A short post on a cutting tractor's deck, on which the torch arm swivels.

- Datum: the deck's machined seat.
- Deck: pilot bore 34 mm, 3 mm deep; four M5 threads on a 51 mm circle, for socket-head screws.
- Arm holder: bore 36 mm, 54 mm long, 48 mm outside. It turns all round and slides, with its middle anywhere from 40 to 70 mm above the seat, and is clamped by hand.
- The holder must not lift off by accident when it is eased.
- Worst load: somebody lifts the 14.4 kg tractor by the arm's end, 0.5 m out, which puts 71 N m on the foot.
- Runs dry, in iron dust.
- Total height up to 130 mm.
- Yearly need: 3,000.

At 3,000 a year a die-cast A380 tube with its flange costs little metal and leaves only a thin skin to turn off the outside. The core tapers from both ends to a 25 mm waist, so it draws out. At the foot the section is about 36 mm outside and 26.5 mm inside, and 71 N m gives 71,000 / 3,235 = 22 MPa.

- The outside is turned to 35.95 mm, for 0.05 mm of play in the holder.
- A 2.5 mm pilot centres the post, so the screws only clamp it.
- The flange is 64 mm across and 9 mm thick, hollowed underneath except around the screws.
- The screw heads sink into pockets and end 0.5 mm below the flange's top. The holder, which overlaps them, can then turn at its lowest setting.
- An M4 thread 104 mm up takes a small screw whose head keeps the holder on.
- The post ends at 118 mm.

The model, in FreeCAD:

```python
"""Column."""

from math import cos, radians, sin, tan
import FreeCAD as App
import Part
from FreeCAD import Vector

UP = Vector(0, 0, 1)
DOWN = Vector(0, 0, -1)
LEAD_IN = 0.4
STOCK = 0.5
RUN = 0.05


def polar(radius, angle, z=0):
    return Vector(radius * cos(radians(angle)), radius * sin(radians(angle)), z)


COLUMN_D = 36
COLUMN_H = 118
FLANGE_D = 64
FLANGE_T = 9
FLANGE_SEAT = 3.5
FLANGE_PCD = 51
PILOT_D = 34
FLANGE_SCREWS = [polar(FLANGE_PCD / 2, angle) for angle in range(0, 360, 90)]
KEEPER_ANGLE = -125
KEEPER_Z = 104
KEEPER_D = 4


def outline(corners):
    """A face in the XZ plane through corners (x, z) or (x, z, radius)."""
    points = [Vector(corner[0], 0, corner[1]) for corner in corners]
    starts, ends, arcs = [], [], []
    for i, (point, corner) in enumerate(zip(points, corners)):
        start = end = point
        arc = None
        if len(corner) > 2:
            radius = corner[2]
            back = (points[i - 1] - point).normalize()
            ahead = (points[(i + 1) % len(points)] - point).normalize()
            half = back.getAngle(ahead) / 2
            start = point + back * (radius / tan(half))
            end = point + ahead * (radius / tan(half))
            middle = point + (back + ahead).normalize() * (radius / sin(half) - radius)
            arc = Part.Arc(start, middle, end).toShape()
        starts.append(start)
        ends.append(end)
        arcs.append(arc)
    edges = []
    for i, arc in enumerate(arcs):
        if arc:
            edges.append(arc)
        edges.append(Part.LineSegment(ends[i], starts[(i + 1) % len(starts)]).toShape())
    return Part.Face(Part.Wire(edges))


def turned(outside, inside=None):
    """A revolve of outlines (diameter, z[, radius]); without inside it is solid."""
    inside = inside or [(0, outside[0][1]), (0, outside[-1][1])]
    corners = [(d / 2, *rest) for d, *rest in [*outside, *reversed(inside)]]
    return outline(corners).revolve(Vector(0, 0, 0), UP, 360)


def boss(at, along, d, length, draft):
    """A round boss, or a cored hole, that narrows along its way."""
    return Part.makeCone(d / 2, d / 2 - length * tan(radians(draft)), length, at, along)


COLUMN_OUTSIDE = [(PILOT_D - 1, -2.5), (PILOT_D - RUN, -2), (PILOT_D - RUN, 0), (FLANGE_D, 0), (FLANGE_D, FLANGE_T - 0.5), (FLANGE_D - 1, FLANGE_T),
                  (COLUMN_D - RUN, FLANGE_T, 1), (COLUMN_D - RUN, COLUMN_H - 1.5), (COLUMN_D - 3, COLUMN_H)]
COLUMN_CORE = [(27, -2.5 - STOCK), (25, 40), (28.5, COLUMN_H + STOCK)]


def flange_relief():
    relief = turned([(FLANGE_D - 5, -STOCK), (FLANGE_D - 6, 4, 1)], [(PILOT_D + 3, -STOCK), (PILOT_D + 4, 4, 1)])
    return relief.cut([boss(screw + Vector(0, 0, 5), DOWN, 17, 6, draft=4) for screw in FLANGE_SCREWS])


def column_casting():
    column = turned([(PILOT_D + 0.8, -2.5 - STOCK), (PILOT_D + 1.2, -STOCK), (FLANGE_D + 1.6, -STOCK), (FLANGE_D + 0.8, FLANGE_T + STOCK),
                     (COLUMN_D + 3, FLANGE_T + STOCK, 0.8), (COLUMN_D + 0.8, COLUMN_H + STOCK)], COLUMN_CORE)
    column = column.cut(flange_relief())
    return column.cut([boss(screw + Vector(0, 0, FLANGE_T + STOCK), DOWN, 10, FLANGE_T + STOCK - FLANGE_SEAT, draft=3)
                       for screw in FLANGE_SCREWS])


column_holes = [Part.makeCylinder(5.5 / 2, FLANGE_SEAT + 1, screw) for screw in FLANGE_SCREWS]
keeper_hole = turned([(KEEPER_D + 2 * LEAD_IN, 0), (KEEPER_D, LEAD_IN), (KEEPER_D, 9)])
keeper_hole.Placement = App.Placement(polar(COLUMN_D / 2, KEEPER_ANGLE, KEEPER_Z), App.Rotation(UP, polar(-1, KEEPER_ANGLE)))

column = column_casting().common(turned(COLUMN_OUTSIDE))
column = column.cut([*column_holes, keeper_hole])

result = column.removeSplitter()
Part.show(result)
```
